This is the lower of two plates, 52 mm apart, that clamp six arm roots of a spraying drone; 2,000 a year, hosed down daily. Each root brings up to 137 N of lift, up to 0.70 m outboard of its screws. Positions are x/y from the centre, in mm, mirrored both ways: M4 screws at 127.7/85, 109.4/126.1, 173.4/105.3, 155.1/146.4, 22.5/102, 22.5/138 and 80/173; 2.9 mm screws at 200/92 and 238/92; M3 press nuts at 40/56 and 226/24; M3 standoffs at 63/36; 4 mm pegs at 57/137. Tank sumps of 103 × 134 mm pass at 163.5/0, between 2.5 mm hangers at their ends. End arms fold down where |x| < 33 beyond |y| = 145. Not mirrored: M8 × 0.5 sockets at 102/−51, 102/36, 102/−36 and half a turn round; grommets of 29 mm at 0/0 and 7 mm at 78/−62; an air vent at −78/−62; M3 screws at 42/−165 and 68/−165.

The plate works mostly in its own plane. An arm's 137 N × 0.70 m, over the 54.5 mm between the plates' middles, is at most 1.8 kN of push or pull. Shared by four M4 screws, that presses 440 / (4 × 2.5) = 44 MPa on the hole edges, so 2.5 mm of 6061-T6 is enough. The same thickness gives the M8 × 0.5 sockets five turns of thread.

A laser cuts the outline and the plain holes in one go; only the six socket threads are drilled and tapped. Anodising protects the metal from spray.

The tank openings are 108 × 140.8 mm, which leaves room for the hangers beside the sump. Outside each opening a 31 mm strip closes the frame and carries the outer screws. The end notches stop at y = 145, just beyond the last root screws. All corners of the outline have a 4 mm radius.

The part in CadQuery (millimetres):

```python
"""Bottom plate."""

import math
import cadquery as cq

SIDE_MOTOR_X, SIDE_MOTOR_Y, SIDE_ANGLE = 780, 400, 24
END_MOTOR_Y = 604
SIDE_REACH, END_REACH = 550, 432  # hinge pin to motor axis
VENT_HOLE = 2.5
PLATE_T = 2.5
NOTCH_X, NOTCH_Y = 33, 145
PLATE_QUARTER = [(NOTCH_X, NOTCH_Y), (NOTCH_X, 181), (88, 181), (88, 140), (104, 137), (160, 160), (180, 124), (250, 124)]
TANK_BAY = (111, 219, 70.4)  # from x, to x, half length
POST_X = 80
POST_Y = 173
WALL_PEG = (57, 137)
WALL_PEG_D = 4
BRACKET_Y = 83
BRACKET_T = 18
BRACKET_SCREWS_X = (200, 238)
PANEL_X = 102
PANEL_YS = (-51, 36, -36)
PANEL_THREAD = 8
FEED_GROMMET, DATA_GROMMET, DATA_AT = (14, 29), (4, 7), (78, -62)  # bore and hole
FLANGE_SCREW = 22.5
SIDE_FLANGES, END_FLANGES = (-174, -124), (-70, -34)
CATCH_SCREW_X = 226
CATCH_SCREW_Y = 24
TUB_SCREW_X = 40
TUB_SCREW_Y = 56
LEAD_X = 55
SOCKET_SCREW = 13
SOCKET_SCREW_Y = -165
PDB_SCREW_X = 63
PDB_SCREW_Y = 36
BOTH = (1, -1)


def corners(x, y):
    return [(x, y), (-x, y), (-x, -y), (x, -y)]


def mirrored(half):
    """An outline from its right half."""
    return [*half, *[(-x, y) for x, y in reversed(half)]]


def quartered(quarter):
    """An outline from the quarter that runs from the +y axis to the +x axis."""
    return mirrored([*quarter, *[(x, -y) for x, y in reversed(quarter)]])


def root_screw_spots():
    spots = []
    c, s = math.cos(math.radians(SIDE_ANGLE)), math.sin(math.radians(SIDE_ANGLE))
    for flange in SIDE_FLANGES:
        u = flange - SIDE_REACH
        for v in (FLANGE_SCREW, -FLANGE_SCREW):
            spots += corners(SIDE_MOTOR_X + u * c - v * s, SIDE_MOTOR_Y + u * s + v * c)
    for flange in END_FLANGES:
        spots += corners(FLANGE_SCREW, END_MOTOR_Y - END_REACH + flange)
    return spots


BRACKET_SPOTS = [spot for x in BRACKET_SCREWS_X for spot in corners(x, BRACKET_Y + BRACKET_T / 2)]
SOCKET_SPOTS = [(LEAD_X + s * SOCKET_SCREW, SOCKET_SCREW_Y) for s in BOTH]
CATCH_SPOTS = corners(CATCH_SCREW_X, CATCH_SCREW_Y)
PANEL_SPOTS = [(s * PANEL_X, s * y) for s in BOTH for y in PANEL_YS]
BAY_VENT = (-DATA_AT[0], DATA_AT[1])

bay_x = (TANK_BAY[0] + TANK_BAY[1]) / 2
tank_bays = (
    cq.Workplane("XY")
    .pushPoints([(bay_x, 0), (-bay_x, 0)])
    .rect(TANK_BAY[1] - TANK_BAY[0], 2 * TANK_BAY[2])
    .extrude(PLATE_T)
    .edges("|Z")
    .fillet(8)
)

frame_plate = (
    cq.Workplane("XY")
    .polyline(quartered(PLATE_QUARTER))
    .close()
    .extrude(PLATE_T)
    .edges("|Z")
    .fillet(4)
    .cut(tank_bays)
    .faces(">Z")
    .workplane(origin=(0, 0, 0))
    .pushPoints(root_screw_spots() + corners(POST_X, POST_Y))
    .hole(4.5)
    .pushPoints(BRACKET_SPOTS)
    .hole(3.2)
)

result = (
    frame_plate
    .pushPoints([(0, 0)])
    .hole(FEED_GROMMET[1])
    .pushPoints([DATA_AT])
    .hole(DATA_GROMMET[1])
    .pushPoints([BAY_VENT])
    .hole(VENT_HOLE)
    .pushPoints(corners(*WALL_PEG))
    .hole(WALL_PEG_D + 0.5)
    .pushPoints(SOCKET_SPOTS)
    .hole(3.4)
    .pushPoints(corners(PDB_SCREW_X, PDB_SCREW_Y) + corners(TUB_SCREW_X, TUB_SCREW_Y) + CATCH_SPOTS)
    .hole(4.2)
    .pushPoints(PANEL_SPOTS)
    .hole(PANEL_THREAD)
)
```
